Ten cased devices, 4.4 kg in all, are to be screwed down and wired in a robot's base that is open only from above. Positions are across the robot from its centreline, plus to its left, then forward from the wheel axle, in mm. Each device has two M4 screws, one ahead of its middle and one behind:
- at −104, −42, 42 and 104, 150 forward: screws ± 68
- at −66, 335 forward: ± 63
- at −4, 40 and 84, 370 forward: ± 30
- at 45 and 113, 285 forward: ± 30

The part rests on four M4 posts, 10 mm high, at ± 116, 240 and 412 forward. Side walls stand at ± 132, a cross wall at 426 forward, and the wheel motors begin 40 forward. The robot drives over 4 mm floor steps. 100 a year.

Every device screws down from above, and nobody can reach the 10 mm gap underneath with a spanner. So the plate carries its own threads: 20 holes of 5.4 mm take M4 clinch nuts, pressed in from below. Their bodies stand only 2 mm into the gap.

The plate is 252 × 360 mm, laser-cut from 3 mm 5052 aluminium, and stays flat without folds. That leaves 6 mm to each side wall and 4 mm to the cross wall. Four 4.5 mm holes meet the posts.

The weak spot is the rear. Behind the second pair of posts 178 mm of plate hangs free with about 3 kg on it. With 29 N at 90 mm from the posts, its end sags about 1 mm: 0.4 mm as a cantilever, and the rest because the plate between the posts bends too. That does no harm at rest, but on floor steps it may shake, and it has to be tested with the devices on.

The model, in FreeCAD:

```python
"""Electrics plate, where it lies in the robot: x runs to the left from the centreline, y to the rear from the wheel axle, so that forward is minus, and z up from the ground."""

import FreeCAD as App
import Part
from FreeCAD import Vector

FLOOR_Z = 30
FLOOR_T = 5
FLOOR_TOP = FLOOR_Z + FLOOR_T
TRAY_Z, TRAY_T = FLOOR_TOP + 10, 3
TRAY_POSTS = [(x, y) for x in (-116, 116) for y in (-412, -240)]
UNITS = {
    "Wheel drive": (36, 120, 100, [(-104, -150), (104, -150)]),
    "Navigation computer": (62, 120, 120, [(-42, -150)]),
    "Converter": (62, 120, 60, [(42, -150)]),
    "Safety controller": (68, 110, 110, [(-66, -335)]),
    "Contactor": (40, 44, 58, [(-4, -370), (40, -370), (84, -370)]),
    "Fuse block": (110, 44, 40, [(45, -285)]),
    "Precharge unit": (20, 44, 40, [(113, -285)]),
}
EAR, WIDE_UNIT, EAR_INSET = 8, 300, 30
Z = Vector(0, 0, 1)
CLEAR = {2.5: 2.9, 3: 3.4, 4: 4.5, 5: 5.5, 6: 6.6, 8: 9, 10: 11}
CLINCH = {4: (5.4, 7.9, 2), 5: (6.4, 8.7, 2), 6: (8.7, 11, 4)}


def clear(m, points, along, depth):
    return [Part.makeCylinder(CLEAR[m] / 2, depth, Vector(*p), along) for p in points]


def clinched(m, points, along, depth):
    """Holes for self-clinching nuts, from the face that the nut lies on."""
    return [Part.makeCylinder(CLINCH[m][0] / 2, depth, Vector(*p), along) for p in points]


def level(points, z):
    return [(x, y, z) for x, y in points]


def corners(x, y):
    return [(a * x, b * y) for a in (-1, 1) for b in (-1, 1)]


def unit_screws(w, l):
    """One screw in each ear; a unit wider than WIDE_UNIT would have two, near its sides."""
    return corners(w / 2 - EAR_INSET, l / 2 + EAR) if w > WIDE_UNIT else [(0, s * (l / 2 + EAR)) for s in (-1, 1)]


def ear_points(units):
    return [(x + u, y + v) for w, l, h, spots in units.values() for x, y in spots for u, v in unit_screws(w, l)]


TRAY_HOLES = clinched(4, level(ear_points(UNITS), TRAY_Z), Z, TRAY_T)
TRAY_SCREWS = clear(4, level(TRAY_POSTS, TRAY_Z + TRAY_T), Vector(0, 0, -1), TRAY_T)

plate = Part.makeBox(252, 360, TRAY_T, Vector(-126, -422, TRAY_Z))
upright = [e for e in plate.Edges if e.BoundBox.ZLength > TRAY_T / 2]
plate = plate.makeFillet(6, upright)

result = plate.cut(TRAY_HOLES + TRAY_SCREWS)
Part.show(result)
```
